Behind the engine of our orchard carrier, a hydraulic ram pushes the rear lift. Its foot hangs on two lugs, and we need the piece above them that takes the thrust out to a tie on each side of the hull. One per machine, five a year.

Take x rearward from the front axle. A 6 mm bulkhead has its rear face at x = 1,415. A 10 mm cross plate has its front face at x = 1,640. The hull's inner sides are 828 mm apart, but at the height of this piece the wheel arches cut them away behind about x = 1,430. The ties start at the cross plate's rear face and run rearward. They are 80 mm wide and 8 mm thick, and lie level, with their outer edges in the planes of the hull's inner sides and their undersides at height 590. The lugs, 15 mm thick, have their inner faces 42 mm either side of the centreline and their top edges at height 590.

The ram pushes forward with up to 56 kN. Two 12 mm hoses drop to it on the centreline at x = 1,585, and they sway as the ram swings. The place is wet and muddy.

The thrust arrives near the middle and has to leave at the sides, so the piece works as a beam lying flat. I fill the whole bay: a plate 225 x 828 mm, 8 mm thick, laser cut from S355. It needs no fold.

Both long edges are welded to the bulkhead and the cross plate, which then act as the beam's flanges. The ends meet the hull's sides, and are welded to them, over only about 15 mm; behind that they stand free in the wheel arches. So the thrust leaves through the cross plate into the ties, at 28,000 / (80 x 8) = 44 MPa. Each half carries 28 kN over 325 mm, from the lug's middle to the tie's, and across a depth of 225 mm that puts about 40 kN into each flange. Shear in the plate is only 28,000 / (225 x 8) = 16 MPa.

The hoses need a way through. A 70 x 70 window with 20 mm corners sits between the lugs, where equal loads on both sides leave no shear. It runs from x = 1,560 to 1,630, which gives the hoses room to sway and keeps a 10 mm strip along the cross plate for the weld. The edges are brushed so that they do not cut hands or hoses, and the plate is painted with the hull.

The model, in build123d:

```python
"""Ram shelf. x runs rearward from the front axle; z = 0 is the underside, which lies at height 590 on the machine."""

from math import radians, sin, tan
from build123d import *

CUT = Mode.SUBTRACT
CLEAR = {3: 3.2, 4: 4.5, 5: 5.5, 6: 6.6, 8: 9, 10: 11, 12: 13.5, 16: 17.5}
WEB_T = 8
PLATE_T = 10
EDGE_BREAK = 0.3  # brushed onto the cut edges that a hand meets, on pieces too large to tumble


def grid(us, vs):
    return [(u, v) for u in us for v in vs]


def either(half):
    return (-half, half)


WHEELBASE = 1780
MOTOR_PLATE_HALF = 140
HULL_HALF = 420
HULL_T = 6
INNER = HULL_HALF - HULL_T
REAR_ARCH = (1415, 2165, 800)
CROSS_X = (WHEELBASE - MOTOR_PLATE_HALF, WHEELBASE + MOTOR_PLATE_HALF - PLATE_T)


def outline(*points):
    """A face through the corners (u, v); a third number rounds that corner."""
    corners = []
    for k, point in enumerate(points):
        here = Vector(*point[:2])
        back, on = ((Vector(*points[n % len(points)][:2]) - here).normalized() for n in (k - 1, k + 1))
        if len(point) == 2:
            corners.append([here])
            continue
        half, r = radians(back.get_angle(on)) / 2, point[2]
        corners.append([here + back * (r / tan(half)), here + (back + on).normalized() * (r / sin(half) - r), here + on * (r / tan(half))])
    edges = []
    for corner, following in zip(corners, corners[1:] + corners[:1]):
        if len(corner) == 3:
            edges.append(Edge.make_three_point_arc(*corner))
        if (corner[-1] - following[0]).length > 1e-4:
            edges.append(Edge.make_line(corner[-1], following[0]))
    face = Face(Wire(edges))
    return face if face.normal_at().Z > 0 else -face


def window(width, height, r, points):
    """Rounded openings in the sketch at hand."""
    with Locations(*points):
        RectangleRounded(width, height, r, mode=CUT)


def break_edges(part, t, size):
    """Breaks the cut edges of the sheet piece at hand, on both faces; holes for small screws and clinch nuts stay square. Size 0 leaves it as cut."""
    if not size:
        return
    normals = {}
    for face in part.faces():
        for edge in face.edges():
            normals.setdefault(edge, []).append(face.normal_at(edge @ 0.5))
    square = [edge for edge, pair in normals.items() if pair[0].dot(pair[-1]) < 0.5 and abs(edge.length - t) > 1e-3]
    chamfer([edge for edge in square if not edge.is_closed or 2 * edge.radius > CLEAR[10]], size)


edge_break = EDGE_BREAK

start, end = REAR_ARCH[0], CROSS_X[0]
with BuildPart() as part:
    with BuildSketch():
        add(outline(*grid((start,), either(INNER)), *grid((end,), (INNER, -INNER))))
        window(70, 70, 20, [(end - 45, 0)])  # the ram's hoses
    extrude(amount=WEB_T)
    break_edges(part, WEB_T, edge_break)

result = part.part
```
